This gear turns the propeller of a toy quadcopter at 5.3 to 1 from a small motor. Datum: the upper face of the shaft's head, on the shaft's axis.

- Pinion: 10 teeth, module 0.35, 20°, profile shift +0.35, at 11.03 mm; its teeth run from z -0.1 to 3.3.
- Shaft: 2 mm, knurled from z 0 to 4.2, head 3.2 mm across. The gear is to carry the torque without a key.
- A bronze bush, 4 mm outside, has its lower face at z 4.7. The rotor's lift, up to 0.73 N, must pass from the shaft's head to this bush.
- Torque 7.5 mN m in steady use, 11.5 at the peak, at up to 7,000 rpm.
- Nearest housing rib at 10 mm radius.
- Light and quiet, without regular greasing.
- 800,000 a year.

Ratio and pinion give 53 teeth. The pinion's shift of +0.35 is balanced by -0.35 here, which keeps the centres at 0.35 x 63 / 2 = 11.03 mm. The tips then reach a radius of 9.5 mm and clear the rib by half a millimetre. The teeth are thinned by 0.08 mm for backlash.

At the peak a tooth carries 11.5 / 9.28 = 1.24 N. Moulded acetal takes that on a 2.4 mm face and runs well dry. The pinion is wider by 0.5 mm at each end, so small errors in height do not narrow the contact.

The hub is 4.6 mm long and fills the space between the shaft's head and the bush but for 0.1 mm. Lift therefore goes straight through it. Its 1.96 mm bore is pressed on the knurl, with a chamfer to start it.

Between hub and rim there is only a 1 mm web with six 3 mm holes, which saves weight at four places on the aircraft.

CAD program (CadQuery, mm):

```python
"""Main gear. The brief's datum, the upper face of the shaft's head, lies at z 16.6 here."""

from math import acos, cos, degrees, pi, radians, sin, tan
import cadquery as cq

DRAFT = 2
PRESS = 0.04  # interference of a pressed seat
MODULE = 0.35
GEAR_TEETH = 53
SHIFT = 0.35
BACKLASH = 0.08  # taken off the gear's teeth
SHAFT_D = 2
HUB_LOW, HUB_HIGH, GEAR_HUB_D = 16.6, 21.2, 4.4
GEAR_Z, GEAR_FACE, GEAR_WEB, GEAR_RIM_R = 17, 2.4, 1, 7.8


def slope(angle):
    return tan(radians(angle))


def polar(r, angle):
    return r * cos(radians(angle)), r * sin(radians(angle))


def peg(d, z0, z1, draft=0):
    """A boss or core pin of diameter d at z0, narrowing toward z1."""
    end = d / 2 - abs(z1 - z0) * slope(draft)
    return (
        cq.Workplane("XZ")
        .polyline([(0, z0), (d / 2, z0), (end, z1), (0, z1)])
        .close()
        .revolve(360, (0, 0, 0), (0, 1, 0))
    )


def lead_in(d, z, way, size=0.3):
    """The chamfer at the mouth of a bore of diameter d that runs from z along way."""
    return peg(d + 2 * size, z, z + way * (size + 0.1), 45)


def toothed(teeth, shift, thinned, z):
    """Involute teeth of 20 degrees, the first one on +x."""
    pitch = MODULE * teeth / 2
    base, root, tip = pitch * cos(radians(20)), pitch + MODULE * (shift - 1.25), pitch + MODULE * (shift + 1)
    middle = (root + tip) / 2

    def involute(angle):
        return tan(angle) - angle

    def half(r):
        thickness = MODULE * (pi / 2 + 2 * shift * slope(20)) - thinned
        return degrees(thickness / (2 * pitch) + involute(radians(20)) - involute(acos(min(base / r, 1))))

    sketch = cq.Workplane("XY", origin=(0, 0, z)).moveTo(*polar(root, -half(root)))
    for k in range(teeth):
        at = 360 * k / teeth
        if k > 0:
            sketch = sketch.lineTo(*polar(root, at - half(root)))
        sketch = (
            sketch.threePointArc(polar(middle, at - half(middle)), polar(tip, at - half(tip)))
            .lineTo(*polar(tip, at + half(tip)))
            .threePointArc(polar(middle, at + half(middle)), polar(root, at + half(root)))
        )
    return sketch.close()


gear = toothed(GEAR_TEETH, -SHIFT, BACKLASH, GEAR_Z).extrude(GEAR_FACE)
gear = gear.cut(peg(2 * GEAR_RIM_R, GEAR_Z + GEAR_WEB, GEAR_Z + GEAR_FACE, -DRAFT))
for end in (HUB_LOW, HUB_HIGH):
    gear = gear.union(peg(GEAR_HUB_D, GEAR_Z, end, 1))
gear = gear.cut(
    cq.Workplane("XY", origin=(0, 0, GEAR_Z))
    .polarArray(5, 0, 360, 6)
    .circle(1.5)
    .extrude(GEAR_FACE)
)
gear = gear.cut(peg(SHAFT_D - PRESS, HUB_LOW, HUB_HIGH))
gear = gear.cut(lead_in(SHAFT_D - PRESS, HUB_LOW, 1, 0.2))

result = gear
```
